A knee drive's bevel wheel turns this part, which swings a gripping block that moves a leg brace's shank. The origin is the knee axis at the shank bar's outer face; z points away from the leg.

- Shaft collar: 15.95 mm diameter, from z 14.3 to 18.3.
- Wheel: its back face is at z 18.3. Four M3 screws on a 15 mm radius come through it, and a 3 mm dowel 15 mm below the axis.
- The housing leaves a slot from z 13.6 to 19.0.
- Gripping block: its outer face is at z 14.3, centred 66 mm below the axis, 18 mm high and about 46 mm wide. It has M3 threads 8.5 mm either side of the middle, 69 mm down.
- A spring in the block, 4.5 mm in diameter and 66 mm down, needs a seat at z 16.8.
- Load: 9 N m either way, as up to 140 N from the shank bar, at z -1.75.
- 100 a year.

The slot is 5.4 mm wide, so the arm is a flat plate 4 mm thick with 0.7 mm free on each side.

The load sits 18 mm from the plate's middle and twists it: 140 N x 18 mm is 2.5 N m. A 36 mm wide waist keeps that to about 14 MPa. It is there for stiffness, as a narrow arm would let the grip tilt on the bar. 7075-T6 also gives good threads in only 4 mm.

A reamed 16 mm bore centres the arm on the collar. Four M3 threads clamp the wheel, and the dowel fixes its angle. The foot widens to 50 mm to back the whole block, with two countersunk holes for the block's screws. A pocket 2.5 mm deep seats the spring. The profile, pocket and holes are milled from plate in two set-ups.

CAD program (FreeCAD, mm):

```python
"""Drive arm."""

import math
import FreeCAD as App
import Part
from FreeCAD import Vector

ARM_R = 66
ARM_IN = 14.3
ARM_OUT = 18.3
DOWEL_D, DOWEL_FIT, LEAD_IN = 3, 0.02, 0.3
BLOCK_H = 18
SPRING_POCKET_D, SPRING_POCKET = 4.8, 2.5
WHEEL_SCREWS = [(15 * math.cos(a), 15 * math.sin(a)) for a in map(math.radians, (45, 135, 225, 315))]
WHEEL_DOWEL = (0, -15)
BLOCK_SCREWS = [(s * 8.5, -ARM_R - 3) for s in (-1, 1)]
SINK = {3: 6.72, 4: 8.96}        # ISO 10642 heads
SHAFT_COLLAR = 16
ARM_T = ARM_OUT - ARM_IN


def drill(part, at, d, sink=0):
    """Cuts a through hole, with a 90 degree countersink if sink is given."""
    x, y = at
    part = part.cut(Part.makeCylinder(d / 2, ARM_T + 1.2, Vector(x, y, ARM_IN - 0.6)))
    if sink:
        r = sink / 2
        part = part.cut(Part.makeCone(0, r + 0.6, r + 0.6, Vector(x, y, ARM_OUT - r)))
    return part


def reamed(part, at, d):
    """A fit, with a lead-in at its mouth."""
    return drill(part, at, d, d + 2 * LEAD_IN)


end = -ARM_R - BLOCK_H / 2
hub_r = 21
neck = -math.sqrt(hub_r**2 - 18**2)      # where the arm's sides meet the hub
half = [(25, end), (25, end + 15), (18, end + 28), (18, neck)]
points = [Vector(x, y, ARM_IN) for x, y in [(-x, y) for x, y in reversed(half)] + half]
sides = Part.makePolygon(points)
hub = Part.Arc(points[-1], Vector(0, hub_r, ARM_IN), points[0]).toShape()
outline = Part.Wire(sides.Edges + [hub])
part = Part.Face(outline).extrude(Vector(0, 0, ARM_T))

# the upright edges at the corners of the arm, without those at the hub
corners = [e for e in part.Edges
           if e.BoundBox.ZLength > ARM_T / 2 and e.CenterOfMass.y < neck - 1
           and e.BoundBox.XLength < 0.1 and e.BoundBox.YLength < 0.1]
part = part.makeFillet(6, corners)

part = part.cut(Part.makeCylinder(SPRING_POCKET_D / 2, SPRING_POCKET, Vector(0, -ARM_R, ARM_IN)))
for at in WHEEL_SCREWS:
    part = drill(part, at, 3)
for at in BLOCK_SCREWS:
    part = drill(part, at, 3.4, SINK[3])
part = reamed(part, WHEEL_DOWEL, DOWEL_D - DOWEL_FIT)
part = reamed(part, (0, 0), SHAFT_COLLAR)

result = part
Part.show(result)
```
